Design the closed end of a laboratory temperature probe, 3,000 a year. It seals a stainless tube of 4 mm outside and 3.2 mm inside diameter, to which it is welded, and a sensor bead 2.8 mm across sits in the tube right behind it. The end dips in salty or acid samples up to 80 °C, and it is also what lands on the plastic floor of a beaker when the electrode arm is lowered, with up to 8 N; it may add at most 5 mm to the tube.

Salt and acid point to stainless 316, which also welds to the tube. The part is small and round, so it is turned from bar and parted off. It is pickled and passivated once it is welded to the tube, because the weld's heat tint would otherwise rust in salty samples.

Outside the tube it is 3 mm long and 4 mm across, flush with the stem so that nothing catches sample. The end is rounded with a 1.5 mm radius and keeps a flat of 1 mm in the middle. That lands on a beaker's floor without scratching it as a sharp edge would, and it rinses clean.

A spigot 3 mm across and 2 mm long enters the 3.2 mm bore. Its 0.1 mm of clearance a side centres the tip for welding, and the shoulder sets its depth. The solid metal also carries heat from the sample to the bead that rests behind the spigot.

The part in build123d (millimetres):

```python
"""Probe tip."""

from build123d import *

PROBE_D = 4
TIP_L, TIP_R, TIP_PLUG_D, TIP_PLUG_L = 3, 1.5, 3, 2


def rounded(points):
    """A face through corners (x, y) or (x, y, radius)."""
    with BuildSketch() as face:
        Polygon(*[p[:2] for p in points], align=None)
        for x, y, radius in (p for p in points if len(p) == 3):
            fillet(face.vertices().sort_by_distance((x, y, 0))[0], radius)
    return face.sketch


points = [(0, -TIP_L), (PROBE_D / 2, -TIP_L, TIP_R), (PROBE_D / 2, 0), (TIP_PLUG_D / 2, 0), (TIP_PLUG_D / 2, TIP_PLUG_L), (0, TIP_PLUG_L)]

with BuildPart() as solid:
    with BuildSketch(Plane.XZ):
        add(rounded(points))
    revolve(axis=Axis.Z)

result = solid.part
```
